We need a fairing round each front lift motor of a survey drone, 100 a year, which comes off forward when the motor is serviced. Heights count from the motor's seat, distances from its axis. The motor is 67 mm across and 35 mm high, turns, and carries a rotor on top. A square boom, 28.6 mm, begins 38 mm aft with its underside at −11.8 mm; a plate 20 × 34 × 1.9 mm lies under it, centred 56 mm aft.

Ahead, the motor's mount ends in a free bar 25.9 mm wide, from −10.6 to 15.3 mm high, that reaches 74 mm forward and has an M4 thread in its underside at 65 mm. A channel 18 mm wide, open above and at the ends, runs along the whole mount down to the seat's height. The motor's four screws, on a 25 mm circle, are turned from below. Three 4 mm leads run aft on the seat and must not touch the turning bell, whose lower rim is 7 mm up. Wash and airspeed load the fairing with a few newtons.

The fairing is a thin, streamlined shell with seats for boom and mount inside. Nylon powder printing makes it in one piece, and PA12 survives a knock in the grass.

The shell is 1.4 mm thick, 156 mm long and 78 mm at its widest. A 70 mm well leaves the motor 1.5 mm all round; the upper part of the motor stands out, so the rotor runs free above.

It slides on from the front before the motor goes in. At the rear a sleeve fits over the boom with 0.4 mm of play, and a tongue stops at the boom's end; the same tongue holds the three leads down, away from the bell. At the front a 3 mm bulkhead sits on the mount's free bar, and one M4 screw from below holds everything. Nothing is bonded, so it comes off with that screw once the motor is out, or draws forward together with mount and motor.

Four 8.5 mm holes let a key reach the motor's screws, and a cut-out clears the plate under the boom.

The model, in FreeCAD:

```python
"""Front nacelle. Not bonded: a bulkhead on the mount's free spigot carries its nose, and one screw from below holds it there.
y runs aft from the motor's axis, z up from the drone's feet: the motor's seat, from which the brief counts heights, lies at MOTOR_Z."""

import math
import FreeCAD as App
import Part
from FreeCAD import Vector

SHELL = 1.4
FIT = 0.1  # gap between the tongue and the boom's end
PLAY, SLIDE = 0.15, 0.4  # play on each side: of a short printed seat; of a printed sleeve on a boom
LEAD_IN = 0.3
WEB = 3
BOOM_Z, BOOM, BOOM_WALL, BOOM_R = 306, 28.575, 1.2, 4
BOOM_LOW, BOOM_TOP = BOOM_Z - BOOM / 2, BOOM_Z + BOOM / 2
MOTOR_Z = 303.5
SADDLE = 38
SPIGOT_W = 25.9
MOUNT_SCREW_Y = (47, 65)
MOUNT_CHANNEL = 18
MOUNT_PLATE, MOUNT_PLATE_Y = (20, 34), sum(MOUNT_SCREW_Y) / 2
MOTOR_WELL = 70
NACELLE = [(-100, 0, 3, 297, 303, 2, 300), (-97, 0, 9, 291, 309, 2, 300), (-88, 0, 18, 283, 318, 2, 300), (-70, 0, 26, 278, 324, 2.2, 301), (-50, 0, 28, 280, 325, 2.2, 302),
           (-28, 0, 31, 286, 325, 2.6, 303), (-5, 0, 39, 286, 323, 3, 304), (15, 0, 37, 287, 323, 3, 305), (32, 0, 27, 288, 323, 3.6, 306),
           (45, 0, 17, 289, 323, 5, 306), (56, 0, 16.3, 289.7, 322.3, 6, 306)]
LIFT_MOTOR_D = 67
LIFT_PCD = 25


def eased(rows, count):
    """Rows at even steps, on curves that pass through the given ones and never overshoot them."""
    steps = [math.dist(a[:5], b[:5]) for a, b in zip(rows, rows[1:])]
    rates = [[(v - u) / h for u, v in zip(a, b)] for a, b, h in zip(rows, rows[1:], steps)]
    slopes = [rates[0], *([2 * p * q / (p + q) if p * q > 0 else 0 for p, q in zip(a, b)] for a, b in zip(rates, rates[1:])), rates[-1]]
    starts, out = [sum(steps[:k]) for k in range(len(steps) + 1)], []
    for i in range(count):
        run = i * starts[-1] / (count - 1)
        k = min(sum(start <= run for start in starts), len(steps)) - 1
        t, h = (run - starts[k]) / steps[k], steps[k]
        out.append([(1 + 2 * t) * (1 - t) ** 2 * a + t * (1 - t) ** 2 * h * p + t * t * (3 - 2 * t) * b + t * t * (t - 1) * h * q
                    for a, b, p, q in zip(rows[k], rows[k + 1], slopes[k], slopes[k + 1])])
    return out


def hull_rows(rows, wall, count):
    """Even rows of a streamlined body, or of the room inside its wall."""
    rows, out = eased(rows, count), []
    for k, (y, x, half, low, high, n, mid) in enumerate(rows):
        a, b = rows[max(k - 1, 0)], rows[min(k + 1, count - 1)]
        side, under, over = (wall * math.hypot(1, (b[i] - a[i]) / (b[0] - a[0])) for i in (2, 3, 4))
        if min(half - side, mid - low - under, high - over - mid) > 1.9:
            out.append((y, x, half - side, low + under, high - over, n, mid))
    return out


def oval(y, x, half, low, high, n, mid):
    """A section across y: n is 2 for an ellipse, 6 for nearly square."""
    points = []
    for k in range(32):
        s, c = math.sin(k * math.pi / 16), -math.cos(k * math.pi / 16)
        r = (abs(s) ** n + abs(c) ** n) ** (-1 / n)
        points.append(Vector(x + half * r * s, y, mid + r * c * (high - mid if c > 0 else mid - low)))
    curve = Part.BSplineCurve()
    curve.interpolate(Points=points, PeriodicFlag=True, Parameters=[float(k) for k in range(33)])
    return Part.Wire([curve.toShape()])


def hull(rows, wall=0, count=30):
    return Part.makeLoft([oval(*row) for row in hull_rows(rows, wall, count)], True, False, False, 8)


def block(x0, x1, y0, y1, z0, z1):
    return Part.makeBox(x1 - x0, y1 - y0, z1 - z0, Vector(x0, y0, z0))


def peg(d, start, way, length):
    return Part.makeCylinder(d / 2, length, Vector(*start), way)


def window(x0, x1, y0, y1, z0, z1, radius=5, inset=0):
    """An upright prism with round corners."""
    prism = block(x0 + inset, x1 - inset, y0 + inset, y1 - inset, z0, z1)
    return prism.makeFillet(radius - inset, [e for e in prism.Edges if e.BoundBox.ZLength > (z1 - z0) / 2])


def rounded_bar(wide, high, radius, centre):
    """A rectangle across y with round corners."""
    w, h = wide / 2, high / 2
    a, b = w - radius, h - radius
    m = radius * math.sqrt(0.5)

    def at(x, z):
        return centre + Vector(x, 0, z)

    return Part.Wire([
        Part.LineSegment(at(-a, -h), at(a, -h)).toShape(),
        Part.Arc(at(a, -h), at(a + m, -b - m), at(w, -b)).toShape(),
        Part.LineSegment(at(w, -b), at(w, b)).toShape(),
        Part.Arc(at(w, b), at(a + m, b + m), at(a, h)).toShape(),
        Part.LineSegment(at(a, h), at(-a, h)).toShape(),
        Part.Arc(at(-a, h), at(-a - m, b + m), at(-w, b)).toShape(),
        Part.LineSegment(at(-w, b), at(-w, -b)).toShape(),
        Part.Arc(at(-w, -b), at(-a - m, -b - m), at(-a, -h)).toShape(),
    ])


def boom_bore(x, y0, y1, pad):
    """The room that a fairing leaves for the boom, flared at its ends. It hangs on one short pad, which has only PLAY above the boom."""
    sections = ((y0 - FIT, SLIDE + LEAD_IN), (y0 + 2, SLIDE), (y1 - 2, SLIDE), (y1 + FIT, SLIDE + LEAD_IN))
    bore = Part.makeLoft([rounded_bar(BOOM + 2 * play, BOOM + 2 * play, BOOM_R + play, Vector(x, y, BOOM_Z)) for y, play in sections], True, True)
    return bore.cut(block(x - 8, x + 8, *pad, BOOM_TOP + PLAY, BOOM_TOP + 2))


def on_circle(d):
    return [(x * d / 2 / math.sqrt(2), y * d / 2 / math.sqrt(2)) for x in (-1, 1) for y in (-1, 1)]


Z = Vector(0, 0, 1)
MOUNT_H = BOOM_WALL + SPIGOT_W
PHASE_ROOM = 4.8  # under the tongue that holds a lift motor's leads down, 2 clear of its bell


def nacelle(rows, bore, plates):
    """Slides over the motor mount until its tongue meets the boom's end; the motor stands in its well."""
    (wide, long), pad = MOUNT_PLATE, (SADDLE + 7, bore[1] - 3)
    tongue = block(-MOUNT_CHANNEL / 2 + SLIDE, MOUNT_CHANNEL / 2 - SLIDE, LIFT_MOTOR_D / 2, SADDLE - FIT, MOTOR_Z + PHASE_ROOM, 340)
    tongue = tongue.common(hull(rows, SHELL / 2))
    fairing = hull(rows)
    fairing = fairing.cut(hull(rows, SHELL).common(block(-50, 50, -120, 38, 260, 340)))
    fairing = fairing.cut(boom_bore(0, *bore, pad))
    fairing = fairing.fuse(tongue)
    fairing = fairing.cut(peg(MOTOR_WELL, (0, 0, MOTOR_Z), Z, 40))
    fairing = fairing.cut([peg(8.5, (x, y, 260), Z, BOOM_Z - 260 - 8) for x, y in on_circle(LIFT_PCD)])
    return fairing.cut([window(-wide / 2, wide / 2, y - long / 2, y + long / 2, 260, BOOM_LOW + 1, 4, -SLIDE) for y in plates])


NACELLE_SCREW = (-MOUNT_SCREW_Y[1], BOOM_LOW + BOOM_WALL - PLAY - WEB)  # y, and z of its head's seat

half, y, floor, (screw_y, screw_z) = SPIGOT_W / 2 + PLAY, -MOUNT_PLATE_Y, BOOM_LOW + BOOM_WALL - PLAY, NACELLE_SCREW
bulkhead = block(-50, 50, y - WEB / 2, y + WEB / 2, 260, 340)
bulkhead = bulkhead.fuse([peg(12, (0, screw_y, 260), Z, floor - 260), block(-2, 2, screw_y, y, 260, floor)])
bulkhead = bulkhead.common(hull(NACELLE, SHELL / 2))
bulkhead = bulkhead.cut(block(-half, half, y - WEB, y + WEB, floor, BOOM_LOW + MOUNT_H + PLAY))

fairing = nacelle(NACELLE, (0, NACELLE[-1][0]), [MOUNT_PLATE_Y]).fuse(bulkhead)
fairing = fairing.cut([peg(4.5, (0, screw_y, floor), -Z, 30), peg(8.5, (0, screw_y, screw_z), -Z, 30)])

result = fairing.removeSplitter()
Part.show(result)
```
